- Closes an unused 22.3 mm hole in an outdoor control panel until a wired pendant's socket is fitted there.
- Datum: the hole's centre, seen from outside, x to the right and y up.
- Fixing points in the panel: M4 threads at x -31 and x 31.
- A foam gasket lies underneath, 3 mm thick and pressed to 2.
- Room: an hour meter, 40 mm across, at (-5, 46); a key switch, 30 mm across, at (61, 1); 7 mm screw heads at (-35, -20) and (31, -20); a 5.5 mm screw head at (43, -7).
- Rain and splashed mud; no load but the gasket's pressure.
- 60 needed each year.

The plate must press foam all round the hole with only two screws, and stay clear of the devices beside it. A lozenge does that: 34 mm high in the middle, where the hole is, and tapering to 5 mm radii round the screws. Its edge lies at least 16 mm from the centre, so some 5 mm of gasket seals beyond the hole's rim. The narrow ends keep it about 6 mm or more from the panel's other screw heads.

It is laser-cut from 2 mm S235 and painted, with no bends and no tooling. The 4.5 mm holes, 62 apart, give the M4 screws some play.

CAD program (CadQuery, mm):

```python
"""Blanking plate. Covers the hole for a wired pendant's socket."""

import math
import cadquery as cq

SIDES = (-1, 1)
CLEAR = {3: 3.4, 4: 4.5, 5: 5.5, 6: 6.6, 8: 9, 10: 11, 12: 13.5, 16: 17.5}
BLANK_SCREWS = 62
BLANK_R = 17
BLANK_T = 2

t = BLANK_T

end = BLANK_SCREWS / 2
end_r = 5
side_r = 10
side = BLANK_R - side_r

# The straight edges touch the end and side arcs at this angle from the y axis
way = math.atan2(side, end) + math.asin((side_r - end_r) / math.hypot(end, side))
x1, y1 = side_r * math.sin(way), side + side_r * math.cos(way)
x2, y2 = end + end_r * math.sin(way), end_r * math.cos(way)

plate = (
    cq.Workplane("XY")
    .moveTo(-x1, y1)
    .threePointArc((0, BLANK_R), (x1, y1))
    .lineTo(x2, y2)
    .threePointArc((end + end_r, 0), (x2, -y2))
    .lineTo(x1, -y1)
    .threePointArc((0, -BLANK_R), (-x1, -y1))
    .lineTo(-x2, -y2)
    .threePointArc((-end - end_r, 0), (-x2, y2))
    .close()
    .extrude(t)
    .faces(">Z")
    .workplane(origin=(0, 0, 0))
    .pushPoints([(s * end, 0) for s in SIDES])
    .hole(CLEAR[4])
)

result = plate
```
